- A coloured accent on the end cap of each hip drive of a show robot. It carries no load.
- Datum: the drive's axis at the cap's flat end; y across the cap, z outward, mm.
- Cap end: round, Ø78; flat from y −39 to 18, then falling away by 11 in 24 to the rim at y 39. The accent is to run over that edge.
- Keep clear three screw recesses, Ø5.1, at (x, y) 0, 30.5 and ±26.4, −15.3: the cap must come off with the accent in place.
- Keep open the Ø3.2 air holes at ±24, 22; ±27, 4; and ±17, −28.
- The cap is a painted nylon shell and gets warm in use.
- 40 a year.

A loose accent can be painted in its own colour without masking the cap. I sinter it in PA12 like the cap: the bend over the edge comes with the print, and both pieces grow alike when the drive warms them.

It is 1.5 mm thick and is glued on. The bend follows the cap's slope of 11 in 24, about 25°, and also locates the piece along y, so no pins are needed.

The outline comes from what must stay free. It is 26 mm wide and narrows to 16 mm at both ends. It runs from y −36 to 26, which stops it about 2 mm short of the screw recess at y 30.5. The tapered lower end passes between the two air holes at x ±17.

CAD program (CadQuery, mm):

```python
"""Hip cap plate. The origin is on the drive's axis at its output face: the cap's flat end is z = -116, and outward is -z."""

import math
import cadquery as cq

CAP_END = -116
PLATE_T = 1.5

# The faceted end of a hip drive's cap, in the drive's (y, z)
hip_cap_side = [(42, CAP_END + 11), (18, CAP_END), (-42, CAP_END)]
slope = math.atan2(11, 42 - 18)

outer_side = [
    (-42, CAP_END - PLATE_T),
    (18 + PLATE_T * math.tan(slope / 2), CAP_END - PLATE_T),
    (42 + PLATE_T * math.sin(slope), CAP_END + 11 - PLATE_T * math.cos(slope)),
]

outline = (
    cq.Workplane("XY", origin=(0, 0, -120))
    .polyline([(8, -36), (13, -24), (13, 19), (8, 26), (-8, 26), (-13, 19), (-13, -24), (-8, -36)])
    .close()
    .extrude(30)
)

result = (
    cq.Workplane("YZ")
    .polyline(hip_cap_side + outer_side)
    .close()
    .extrude(30, both=True)
    .intersect(outline)
)
```
